- Sits between a motor's rear ball bearing and its plastic housing.
- Bearing: 22 mm outside, 7 mm wide, on an 8 mm shaft end that is flush with its rear face.
- Datum: that rear face.
- Housing seat: 26 mm across at its floor, which lies 2.5 mm behind the datum; it widens forward by 0.6° a side.
- It has to hold the bearing's outer ring from turning, take up length errors and keep the rotor pushed lightly forward onto its front bearing.
- 21,000 rpm, with vibration, warmth and traces of grease.
- Yearly need: 30,000.

One elastic piece can grip, damp and push, so this is a moulded cup of nitrile rubber, 80 Shore A, which stands grease and warmth.

The free bore is 21.3 mm and the outside 26.2 mm, drafted like the seat. That is a wall of about 2.46 mm for a gap of about 2.03 mm, and the squeeze stops the ring from creeping. The cup is 6 mm deep, so 1 mm of the bearing stays visible.

A 1 mm floor lies behind the outer ring, with a 16 mm hole clear of the shaft. Behind it, 1.5 mm remains to the housing. Six small pips, 1.8 mm high, fill that space and are squeezed by 0.3 mm. Pips give way more softly than a solid floor would, so length errors change the push less. A chamfer leads the cup into its seat.

The model, in FreeCAD:

```python
"""Bearing boot."""

import math

import FreeCAD as App
import Part
from FreeCAD import Vector

DRAFT = 0.6
BOOT_D = 26.2
BOOT_BORE = 21.3
BOOT_LENGTH = 6
BOOT_FLOOR = 1
BOOT_HOLE = 16
PIP_D = 2.4
PIP_R = 10
PIP_FREE = 2.8

height = BOOT_FLOOR + BOOT_LENGTH
boot = Part.makeCone(
    BOOT_D / 2,
    BOOT_D / 2 + height * math.tan(math.radians(DRAFT)),
    height,
    Vector(0, 0, -BOOT_FLOOR),
)
boot = boot.makeChamfer(0.8, [e for e in boot.Edges if e.BoundBox.ZMax < 0])
boot = boot.cut(Part.makeCylinder(BOOT_BORE / 2, BOOT_LENGTH + 1))
boot = boot.cut(
    Part.makeCylinder(BOOT_HOLE / 2, height + 2, Vector(0, 0, -BOOT_FLOOR - 1))
)

# press the rotor onto its front bearing
pip_height = PIP_FREE - BOOT_FLOOR
pip = Part.makeCone(
    PIP_D / 2,
    PIP_D / 2 - pip_height * math.tan(math.radians(3)),
    pip_height,
    Vector(PIP_R, 0, -BOOT_FLOOR),
    Vector(0, 0, -1),
)
pips = [pip.rotated(Vector(0, 0, 0), Vector(0, 0, 1), 60 * i) for i in range(6)]

result = boot.multiFuse(pips).removeSplitter()
Part.show(result)
```
